- What it does: joins the piston inside a robot's spring balancer to an eye on the arm, and always pulls, with up to 5.1 kN.
- Datum: the piston's front face.
- Piston: 12 mm thick, with a 20.2 mm hole; an M20 locknut 18 mm high holds it from behind.
- Eye: its end face lies 306 mm ahead of the datum, with an M20 thread 28 mm deep. It must be possible to tighten it once the balancer is closed.
- Guide: a bronze bush, 25 mm bore and 50 long. The rod slides 118 mm in it at every arm cycle, two shifts a day. At the inner end of the stroke, 16 mm stays free between bush and eye. Off the arm, the springs push the piston back onto the housing's rear wall, and only 6 mm stays free.
- The outer part runs in oil mist and scale.
- Yearly need: 300.

Strength is not the problem. The thinnest place is the thread relief, 16.25 mm across: 5,100 N / 207 mm² = 25 MPa. Wear is, because the surface slides through a bush all day and carries dirt back in.

So the rod is turned from 42CrMo4, ground under size and hard-chromed to 24.94 mm, which gives 0.06 mm of running play in the bush.

The body is 306 mm long between square shoulders, which set the distance from piston to eye. The rear M20 end is 34 mm long: 12 for the piston, 18 for the nut and 4 over. The front end is 24 mm, so it meets its shoulder before the bottom of the 28 mm thread.

Two flats, 22 mm across, take a spanner. They lie from 2 to 15 mm behind the front shoulder, inside the 16 mm that never enters the bush on the arm, so they cannot scrape it at work. Off the arm the rod sits 10 mm further in, and only 4 mm of the flats is clear of the bush, too little for a spanner. So before the eye is tightened, a press must push the rod out by 10 mm from behind, through the housing's open rear, and hold it there. The springs, 32 N/mm together, are then 40 mm short of their free length: 32 × 40 = 1,280 N.

The model, in CadQuery:

```python
"""Balancer rod."""

import math
import cadquery as cq

LEAD_IN = 0.5
RUN = 0.06
COARSE = {3: 0.5, 4: 0.7, 5: 0.8, 6: 1, 8: 1.25, 10: 1.5, 12: 1.75, 16: 2, 20: 2.5}

ROD_D = 25
ROD_LONG = 306
ROD_THREAD = 20


def shaft(d, z0, z1):
    """A round length from z0 to z1 with both ends chamfered."""
    return (
        cq.Workplane("XY", origin=(0, 0, z0))
        .circle(d / 2)
        .extrude(z1 - z0)
        .edges("%CIRCLE")
        .chamfer(LEAD_IN)
    )


def stud(size, z0, z1):
    """A threaded end that runs into a relief at its shoulder z0."""
    relief = math.copysign(1.8 * COARSE[size], z1 - z0)
    neck = (
        cq.Workplane("XY", origin=(0, 0, z0))
        .circle((size - 1.5 * COARSE[size]) / 2)
        .extrude(relief)
    )
    return neck.union(shaft(size, z0 + relief, z1))


ROD_STUDS = (34, 24)
ROD_FLATS = (22, ROD_LONG - 15, ROD_LONG - 2)  # across, from, to

across, z0, z1 = ROD_FLATS
flats = (
    cq.Workplane("XY", origin=(0, 0, z0))
    .pushPoints([(0, across / 2 + 2.5), (0, -across / 2 - 2.5)])
    .rect(40, 5)
    .extrude(z1 - z0)
)

result = (
    shaft(ROD_D - RUN, 0, ROD_LONG)
    .union(stud(ROD_THREAD, 0, -ROD_STUDS[0]))
    .union(stud(ROD_THREAD, ROD_LONG, ROD_LONG + ROD_STUDS[1]))
    .cut(flats)
)
```
